Please design the lower half of a cable trunk that lies along a machine's base plate. Datum: middle of its length, on the plate; x along, z up, mm.

Three M5 screws hold it at x = 0 and ±340. Looms 16 in diameter enter at both ends, which lie at x = ±380. They leave either down through 70 × 26 openings at x = ±70, or sideways through the +y wall, where a window 90 long centred on x = −125 must be free from z = 6 to 24.

A cover slips over from above. It is 47.6 wide inside, its roof's underside is at z = 28.8, and four M3 screws go in from the sides at x = ±365, z = 15. The cover's own cut-out closes the window above z = 24. Rubber edging goes round each opening in use before the cover is put on, and round the window afterwards; it takes 1.5 off every side. The looms' wrapping ends 30 inside the trunk; their cables are 7 thick at most.

Only cable weight acts. Indoors; 300 pieces yearly.

A U-shaped channel does the job with two bends. I use 1.2 mm stainless 304, laser-cut and folded, because its cut edges need no paint.

Outside it is 47.2 mm wide, so the cover has 0.2 mm a side. The walls are 27 mm high and stay 1.8 mm below the cover's roof. Inside there are 44.8 mm, room for two 16 mm looms side by side.

The window is cut as a notch open to the top of the wall, from 6 mm upwards. A loom can then be laid in from above instead of being threaded through, and the cover closes the notch. The rubber edging must not be left out, as bare cut edges would chafe the cables. It leaves the window 15 mm high: too low for a wrapped 16 mm loom, but ample for its unwrapped cables.

The four side holes are 4.2 mm, for M3 clinch nuts: 1.2 mm of sheet is too thin for a useful thread. The nuts must be a hardened grade made for stainless sheet. Both cable openings are cut in every piece, so one part suits either cable route.

The part in CadQuery (millimetres):

```python
"""Trunk channel."""

import cadquery as cq

CLEARANCE = {3: 3.4, 4: 4.5, 5: 5.5, 6: 6.6, 8: 9, 12: 13.5}
CLINCH = {3: (4.2, 6.3, 1.5), 4: (5.4, 7.9, 2)}  # shank, body, height
TRUNK_L = 760
TRUNK_W = 50
TRUNK_H = 30
TRUNK_T = 1.2
TRUNK_SCREWS, TRUNK_LID_X, TRUNK_LID_Z = (-340, 0, 340), 365, 15
DROP_X, DROP_L, DROP_W = 70, 70, 26  # where the cables drop through the base
WINDOW_X, WINDOW_L, WINDOW_Z = -125, 90, (6, 24)  # where the cables leave through the +y wall
UP = (True, True, False)

CHANNEL_W, CHANNEL_H = TRUNK_W - 2 * TRUNK_T - 0.4, TRUNK_H - 2.5 * TRUNK_T

# each bend has an inner radius of one thickness
inside = (
    cq.Workplane("XY", origin=(0, 0, TRUNK_T))
    .box(TRUNK_L + 20, CHANNEL_W - 2 * TRUNK_T, TRUNK_H, centered=UP)
    .edges("|X and <Z")
    .fillet(TRUNK_T)
)
channel = (
    cq.Workplane("XY")
    .box(TRUNK_L, CHANNEL_W, CHANNEL_H, centered=UP)
    .edges("|X and <Z")
    .fillet(2 * TRUNK_T)
    .cut(inside)
)

base_cuts = (
    cq.Workplane("XY")
    .pushPoints([(x, 0) for x in TRUNK_SCREWS])
    .circle(CLEARANCE[5] / 2)
    .extrude(TRUNK_T)
    .pushPoints([(-DROP_X, 0), (DROP_X, 0)])
    .slot2D(DROP_L, DROP_W)
    .extrude(TRUNK_T)
)
lid_studs = (
    cq.Workplane("XZ")
    .pushPoints([(s * TRUNK_LID_X, TRUNK_LID_Z) for s in (-1, 1)])
    .circle(CLINCH[3][0] / 2)
    .extrude(TRUNK_W / 2, both=True)
)
window = cq.Workplane("XY", origin=(WINDOW_X, TRUNK_W / 2, WINDOW_Z[0])).box(WINDOW_L, 10, TRUNK_H, centered=UP)

result = channel.cut(base_cuts).cut(lid_studs).cut(window)
```
